This link joins a welding robot's shoulder to its elbow. Datum: shoulder axis on its drive's output face; "in" is toward the robot; mm.
- Shoulder drive: 140 spigot 10 proud of a 160 case; twelve M10 on a 112 circle, in fours at 22° steps, one on top; 8 dowel 56 below centre. Turret face 22 in.
- Elbow drive: 615 up, 21 in; 94 spigot 8 proud; nine M8 on a 72 circle, in threes at 28° steps, likewise; 8 dowel 36 below centre.
- Elbow's stop lugs: radius up to 88, 52 to 87 in; meet them 25° to 50° below level, at the rear, through a glued pad 8 thick on each side.
- Zeroing: the turret has a 4 wide notch from 132 above the shoulder axis, the elbow one from 69 above its own; match both.
- Both drives hold grease and are open at the centre of the output face, 30 wide at the shoulder and 24 at the elbow: seal them, with a grease outlet each.
- A 20 loom passes through; tie bars, M5 at 44 pitch, 152 and 486 up.
- Outer cable clamps: M5 at 54 pitch, 248 and 415 up, 93 out.
- Peak torque 1,550 N m at the shoulder; stiffness and cost before weight.
- Spatter; 2,000 a year.

Stiffness and cost come before weight, so this is ductile iron, sand cast with a core, machined from both sides and drilled in a jig.

From 202 to 446 mm up the arm is a closed box, about 116 mm wide and 76 mm deep at its waist, with walls of 8 and 9 mm. The loom runs inside it, out of the spatter. It enters and leaves by a scoop at each hub, which also opens the way to the drive screws.

The scoops weaken the box. Beside the upper one its section modulus is about 80 cm³. If the whole 1,550 N m reached that place, it would see about 20 MPa, so stiffness sets the walls and not strength.

Each hub has a bored seat that centres it on the drive's spigot; the dowel only sets its angle. The stop dog is cast on, between radii 75 and 88 mm. Bosses carry the tie bars and clamps, so only small spots need milling. The middle bows outward.

The model, in CadQuery:

```python
"""Lower arm. Origin: on the shoulder axis, 137 mm in from the shoulder drive's output face; x points in, y to the rear, z up. Axis 2 is the shoulder, axis 3 the elbow."""

import math
import cadquery as cq

ARM_LENGTH = 615
STOCK, GATE_STOCK = 3, 6  # left on the castings' machined faces, and where the runner is cut off
LEAD_IN = 0.5
SQUEEZED = 0.8  # the fitted height of an O-ring or gasket, as a share of its free one
EASE = 0.06  # added to the milled seat of a bought reducer, whose spigot comes to size
NOTCH = 4  # an axis is at its zero when a gauge blade of this thickness enters the notches of both links
PITCH = {3: 0.5, 4: 0.7, 5: 0.8, 6: 1, 8: 1.25, 10: 1.5, 12: 1.75, 16: 2}  # ISO 261 coarse
CLEAR = {3: 3.4, 4: 4.5, 5: 5.5, 6: 6.6, 8: 9, 10: 11, 16: 18}  # ISO 273


def polar(r, angle, u=0, v=0):
    return u + r * math.cos(math.radians(angle)), v + r * math.sin(math.radians(angle))


def grid(us, vs):
    return [(u, v) for u in us for v in vs]


def box(u0, u1, v0, v1, r):
    """The corner circles of a rounded rectangle."""
    return [(u0 + r, v0 + r, r), (u1 - r, v0 + r, r), (u1 - r, v1 - r, r), (u0 + r, v1 - r, r)]


def bearings(circles):
    """For each circle of an outline, the angle at which the tangent to the next one leaves it."""
    return [
        math.degrees(math.atan2(b[1] - a[1], b[0] - a[0]) - math.acos((a[2] - b[2]) / math.dist(a[:2], b[:2])))
        for a, b in zip(circles, circles[1:] + circles[:1])
    ]


def outline(plane, circles, inset=0):
    """A wire of arcs and tangents, counter-clockwise round circles (u, v, radius); a negative radius is a hollow."""
    circles = [(u, v, r - inset) for u, v, r in circles]
    angles = bearings(circles)
    wire = cq.Workplane(plane)
    for k, (u, v, r) in enumerate(circles):
        turn = (angles[k] - angles[k - 1]) % 360 - 360 * (r < 0)
        start = polar(r, angles[k - 1], u, v)
        wire = wire.lineTo(*start) if k else wire.moveTo(*start)
        wire = wire.threePointArc(polar(r, angles[k - 1] + turn / 2, u, v), polar(r, angles[k], u, v))
    return wire.close()


def prism(start, end, circles, inset=0):
    """An outline in (y, z), extruded along x."""
    return outline(cq.Plane.named("YZ", (start, 0, 0)), circles, inset).extrude(end - start)


def rod(start, end, d, points=((0, 0),)):
    """Cylinders along x, at points (y, z)."""
    return cq.Workplane("YZ", origin=(start, 0, 0)).pushPoints(points).circle(d / 2).extrude(end - start)


def spun(x, points, profile):
    """Revolves (depth along x, radius) points about an axis along x, at each point (y, z)."""
    tool = cq.Workplane("XY").polyline(profile).close().revolve(360, (0, 0, 0), (1, 0, 0)).val()
    return cq.Workplane("XY").newObject([tool.moved(cq.Location((x, y, z))) for y, z in points])


def drill_point(d):
    return d / 2 * math.tan(math.radians(20))


def seat(x, d, depth, centre=(0, 0)):
    """An H7 seat with a lead-in, bored toward -x."""
    r = d / 2
    return spun(x, [centre], [(0, 0), (0, r + LEAD_IN), (-LEAD_IN, r), (-depth, r), (-depth, 0)])


def reamed(x, points, size, depth):
    """Dowel holes toward -x, with their pilot holes."""
    d, down = size - 0.2, depth + 1
    return spun(x, points, [(0, 0), (0, size / 2), (-depth, size / 2), (-depth, d / 2), (-down, d / 2), (-down - drill_point(d), 0)])


def tapped(x, points, m, depth):
    """Threaded holes toward +x, with their pilot holes."""
    d, down = round(m - PITCH[m] + 0.01, 1), depth + 2 * PITCH[m]
    return spun(x, points, [(0, 0), (0, m / 2), (depth, m / 2), (depth, d / 2), (down, d / 2), (down + drill_point(d), 0)])


CARRIER_RING = 40
CLIP_PITCH = 44
BAR_ENDS, SADDLE_ENDS = (-CLIP_PITCH / 2, CLIP_PITCH / 2), (-27, 27)
CHEEK_OUT = -115
R2_CARRIER_D = 140
R2_SPIGOT_D = 160
R2_CARRIER_SCREWS = [polar(56, group + step) for group in (90, 210, 330) for step in (-33, -11, 11, 33)]
ZERO2 = (0, 134), (0, 146)
HUB2_R, HUB2_IN, HUB2_SEAT, HUB2_SCREWS = 103, CHEEK_OUT - 2, -137, -156
HUB3_R, HUB3_IN, HUB3_SEAT, HUB3_SCREWS = 72, -110, -116, -135
ARM_WALL = 7
ARM_ROWS = [(-115, -165, -114), (-40, -165, -114), (30, -167, -114), (90, -176, -119), (145, -195, -135), (205, -217, -147), (265, -227, -151), (350, -227, -151), (425, -214, -145), (495, -178, -128), (555, -145, -110), (615, -138, -107), (700, -138, -107)]
ARM_SIDE = [(0, 0, HUB2_R), (1058, 360, -1000), (0, ARM_LENGTH, HUB3_R), (-1058, 360, -1000)]
ARM_SCOOPS = [[(0, 0, 86), (0, 160, 42)], [(0, 480, 34), (0, ARM_LENGTH, 56)]]
CLIP_PAD, CLIP_LEVELS = -230, (248, 415)
LOOM_BARS = [(-176, 152), (-154, 486)]
R3_CARRIER_D = 94
R3_CARRIER_SCREWS = [polar(36, group + step) for group in (90, 210, 330) for step in (-28, 0, 28)]
R2_DOWEL, R3_DOWEL, ZERO3 = (0, -56), (0, -36), ((0, 71), (0, 84))
STOP3_RADII, DOG_START, DOG_ANGLE, DOG_TIP = (75, 88), -50, 25, -69  # the stop dog of axis 3
ELBOW = (0, ARM_LENGTH)


def arm_front(outer, inner):
    """The arm seen from the front, between two curves of (x, z), extruded over its width."""
    return (
        cq.Workplane("XZ", origin=(0, 120, 0))
        .moveTo(*outer[0])
        .spline(outer[1:], includeCurrent=True)
        .lineTo(*inner[-1])
        .spline(inner[-2::-1], includeCurrent=True)
        .close()
        .extrude(240)
    )


def arm_skin():
    dog_plane = cq.Plane((0, 0, ARM_LENGTH), (1, 0, 0), (0, *polar(1, DOG_START + 90)))
    dog = outline(dog_plane, box(-132, DOG_TIP, *STOP3_RADII, 2)).revolve(DOG_ANGLE, (0, 0, 0), (1, 0, 0))
    return (
        arm_front([(a, z) for z, a, b in ARM_ROWS], [(b, z) for z, a, b in ARM_ROWS])
        .intersect(prism(-250, -90, ARM_SIDE))
        .edges("not |X")
        .fillet(6)
        .union(rod(CLIP_PAD - STOCK, -200, 16, grid(SADDLE_ENDS, CLIP_LEVELS)))
        .union(prism(-145, HUB2_IN - 1, box(-15, 15, 114, 138, 4)))  # zeroing blocks
        .union(prism(-128, HUB3_IN - 1, box(-10, 10, ARM_LENGTH + 60, ARM_LENGTH + 79, 3)))
        .union(dog)
    )


def arm_rooms():
    floor = [(min(b - ARM_WALL - 1, (HUB2_SCREWS if z < 300 else HUB3_SCREWS) - 2), z) for z, a, b in ARM_ROWS]
    room = (
        prism(-260, -100, ARM_SIDE, inset=ARM_WALL + 2)
        .intersect(cq.Workplane("XY").box(300, 240, 365, centered=(False, True, False)).translate((-300, 0, 135)))
        .cut(arm_front([(-300, z) for z, a, b in ARM_ROWS], [(a + ARM_WALL + 1, z) for z, a, b in ARM_ROWS]))
    )
    for scoop in ARM_SCOOPS:
        room = room.union(prism(-280, -100, scoop))
    room = room.cut(arm_front(floor, [(-60, z) for z, a, b in ARM_ROWS]))
    for x, z in LOOM_BARS:
        room = room.cut(rod(x - 2, -100, 13, grid(BAR_ENDS, [z])))
    return room


arm = arm_skin().cut(arm_rooms())

# shoulder: face, case room, carrier 2 seat, O-ring recess, screws, dowel, zeroing notch
arm = (
    arm.cut(rod(HUB2_IN + GATE_STOCK, HUB2_IN, 2 * HUB2_R + 30))
    .cut(rod(HUB2_IN, HUB2_IN - 13, R2_SPIGOT_D + 4))
    .cut(seat(HUB2_IN - 13, R2_CARRIER_D + EASE, HUB2_IN - 13 - HUB2_SEAT))
    .cut(rod(HUB2_SEAT, HUB2_SEAT - 2 * SQUEEZED, CARRIER_RING + 4))
    .cut(rod(HUB2_SEAT, HUB2_SEAT - 23, CLEAR[10], R2_CARRIER_SCREWS))
    .cut(reamed(HUB2_SEAT, [R2_DOWEL], 8, 10))
    .cut(prism(HUB2_IN, HUB2_IN - 6, [(y, z, NOTCH / 2) for y, z in ZERO2]))
)

# elbow: gate, face, carrier 3 seat, O-ring recess, screws, dowel, zeroing notch
arm = (
    arm.cut(prism(HUB3_IN + 20, HUB3_IN, box(-26, 26, ARM_LENGTH + 38, ARM_LENGTH + 98, 7)))
    .cut(rod(HUB3_IN + GATE_STOCK, HUB3_IN, 2 * HUB3_R + 4, [ELBOW]))
    .cut(seat(HUB3_IN, R3_CARRIER_D + EASE, HUB3_IN - HUB3_SEAT, ELBOW))
    .cut(rod(HUB3_SEAT, HUB3_SEAT - 2 * SQUEEZED, CARRIER_RING + 4, [ELBOW]))
    .cut(rod(HUB3_SEAT, HUB3_SEAT - 23, CLEAR[8], [(y, z + ARM_LENGTH) for y, z in R3_CARRIER_SCREWS]))
    .cut(reamed(HUB3_SEAT, [(R3_DOWEL[0], R3_DOWEL[1] + ARM_LENGTH)], 8, 10))
    .cut(prism(HUB3_IN, HUB3_IN - 6, [(y, z + ARM_LENGTH, NOTCH / 2) for y, z in ZERO3]))
)

# screw faces
arm = arm.cut(rod(HUB2_SCREWS - 5, HUB2_SCREWS, 136)).cut(rod(HUB3_SCREWS - 7, HUB3_SCREWS, 92, [ELBOW]))

# clamp pads and their screws
for z in CLIP_LEVELS:
    arm = arm.cut(prism(CLIP_PAD - STOCK, CLIP_PAD, box(-42, 42, z - 14, z + 14, 11)))
arm = arm.cut(tapped(CLIP_PAD, grid(SADDLE_ENDS, CLIP_LEVELS), 5, 16))

# tie bar seats and screws
for x, z in LOOM_BARS:
    arm = arm.cut(rod(x - STOCK, x, 16, grid(BAR_ENDS, [z]))).cut(tapped(x, grid(BAR_ENDS, [z]), 5, 11))

# grease outlets
for level, z in ((HUB2_SCREWS, 0), (HUB3_SCREWS, ARM_LENGTH)):
    arm = arm.cut(tapped(level, [(0, z)], 8, 22))

result = arm
```
